- Job: left wall of a three-drawer case. It carries the top, one end of the back and three drawer slides.
- Datum: front edge, lower end, inner face. The case is 450 deep, with 678 between bottom and top; the top reaches 19 mm outward from the inner face.
- Top: cam bolts reach down 34 mm at 72 and 378 back, 8 x 30 dowels at 40 and 410, all 9 mm out from the inner face. The dowels enter 18 mm.
- Bottom: dowels at 40 and 378, and 5 mm screws entering 33 mm at 120 and 330, on the same line.
- Back panel: meets the inner face on a line 434 back, with cam bolts 104 and 606 up and dowels 72 and 638 up.
- Slides: 3.5 x 16 screws at 54, 182 and 374 back, at heights 35.75, 260.75 and 485.75.
- Load: a child on an open drawer puts 520 N down on a slide 30 mm back, and 360 N up 146 mm back.
- Closed at home with a screwdriver; 20,000 a year.

An 18 mm MDF panel, 450 x 678, fits the 19 mm under the top and leaves the top 1 mm proud. It also suits the standard 15 mm cam: the bore is 13.7 deep and leaves 4.3 of board, so the outside stays unbroken.

The cams sit 34 mm below the top edge and open on the inner face, where a screwdriver reaches them while the case is empty. Dowels beside them take the shear.

The slide screws need the thickness too. Their pilots are 15 deep, which leaves 3 mm. The three rows of three repeat every 225 mm, one row to a drawer.

Long 3.5 mm pilots, 35 deep, keep the bottom screws from splitting the board's edge. The panel is sawn, drilled on its face, bored in its edges and painted. Only the two upright front edges are rounded, by 1.5, since the ends are butted.

CAD program (CadQuery, mm):

```python
"""Left side."""

import cadquery as cq

PANEL = 18
BOTTOM_T = 16
OPEN_H = 678
DEPTH = 450
EASE = 1.5
GRID, JOINT_SET, CONNECTOR_SET = 32, 72, 120  # system holes; cams and connector screws from the corners
JOINT_YS, CONNECTOR_YS = (JOINT_SET, DEPTH - JOINT_SET), (CONNECTOR_SET, DEPTH - CONNECTOR_SET)
DOWEL_YS = (JOINT_SET - GRID, DEPTH - JOINT_SET + GRID)
BOTTOM_DOWEL_YS = (DOWEL_YS[0], DOWEL_YS[1] - GRID)  # uneven, so that the base fits only with its counterweight at the rear
BACK_T = 25
BACK_JOINT_Y = DEPTH - BACK_T + PANEL / 2
BACK_CAM_ZS, BACK_DOWEL_ZS = (JOINT_SET + GRID, OPEN_H - JOINT_SET), (JOINT_SET, OPEN_H - JOINT_SET + GRID)
BASE_T = 21
GAP = 3
FRONT_H = (OPEN_H - 4 * GAP) / 3
FRONT_T = 16  # light, as it overhangs the legs when open
BOX_Z = 19
BOX_T = 12
SLIDE_Y = FRONT_T + 1
SLIDE_SCREW_YS = (37, 165, 357)
TRACK_Z = 3
TRACK_H = 21.5
TRACK_MID = TRACK_Z + TRACK_H / 2
CAM_D = 15
CAM_SET = 34
BOLT_HOLE = 7
BOLT_THREAD = 11
CAM_DEPTH, CAM_PLAY = {PANEL: 13.5, BOX_T: 9.5}, 0.2
DOWEL_D = 8
DOWEL_L = 30
DOWEL_IN = 12
CONNECTOR_L = 70
SMALL_SCREW_L = 16
PILOT = {3.5: 2.5, 4: 2.8, 4.2: 3, 5: 3.5, 8: 6}  # by the screw's diameter
PILOT_L, BOLT_PILOT_L = SMALL_SCREW_L - 1, BOLT_THREAD + 1
DOWEL_FACE, DOWEL_EDGE = DOWEL_IN + 0.5, DOWEL_L - DOWEL_IN + 1  # depths of dowel holes
FRONT_ZS = [GAP + k * (FRONT_H + GAP) for k in range(3)]  # above the bottom

mid = -PANEL / 2  # the inner face lies at x = 0
inner = cq.Workplane("YZ")
top = cq.Workplane("XY", origin=(mid, 0, OPEN_H))
bottom = cq.Workplane("XY", origin=(mid, 0, 0))

side = (
    cq.Workplane("XY")
    .box(PANEL, DEPTH, OPEN_H, centered=False)
    .translate((-PANEL, 0, 0))
    .edges("|Z and <Y")
    .fillet(EASE)
)

# top edge: cam bolts with their cams in the inner face, and dowels
side = (
    side.copyWorkplane(top)
    .pushPoints([(0, y) for y in JOINT_YS])
    .circle(BOLT_HOLE / 2)
    .cutBlind(-CAM_SET)
    .copyWorkplane(inner)
    .pushPoints([(y, OPEN_H - CAM_SET) for y in JOINT_YS])
    .circle(CAM_D / 2)
    .cutBlind(-(CAM_DEPTH[PANEL] + CAM_PLAY))
    .copyWorkplane(top)
    .pushPoints([(0, y) for y in DOWEL_YS])
    .circle(DOWEL_D / 2)
    .cutBlind(-DOWEL_EDGE)
)

# bottom edge: dowels and connector screws
side = (
    side.copyWorkplane(bottom)
    .pushPoints([(0, y) for y in BOTTOM_DOWEL_YS])
    .circle(DOWEL_D / 2)
    .cutBlind(DOWEL_EDGE)
    .copyWorkplane(bottom)
    .pushPoints([(0, y) for y in CONNECTOR_YS])
    .circle(PILOT[5] / 2)
    .cutBlind(CONNECTOR_L - BASE_T - BOTTOM_T + 2)
)

# inner face: joints of the back, and slide screws
side = (
    side.copyWorkplane(inner)
    .pushPoints([(BACK_JOINT_Y, z) for z in BACK_CAM_ZS])
    .circle(PILOT[5] / 2)
    .cutBlind(-BOLT_PILOT_L)
    .copyWorkplane(inner)
    .pushPoints([(BACK_JOINT_Y, z) for z in BACK_DOWEL_ZS])
    .circle(DOWEL_D / 2)
    .cutBlind(-DOWEL_FACE)
    .copyWorkplane(inner)
    .pushPoints([(SLIDE_Y + y, z + BOX_Z + TRACK_MID) for z in FRONT_ZS for y in SLIDE_SCREW_YS])
    .circle(PILOT[3.5] / 2)
    .cutBlind(-PILOT_L)
)

result = side
```
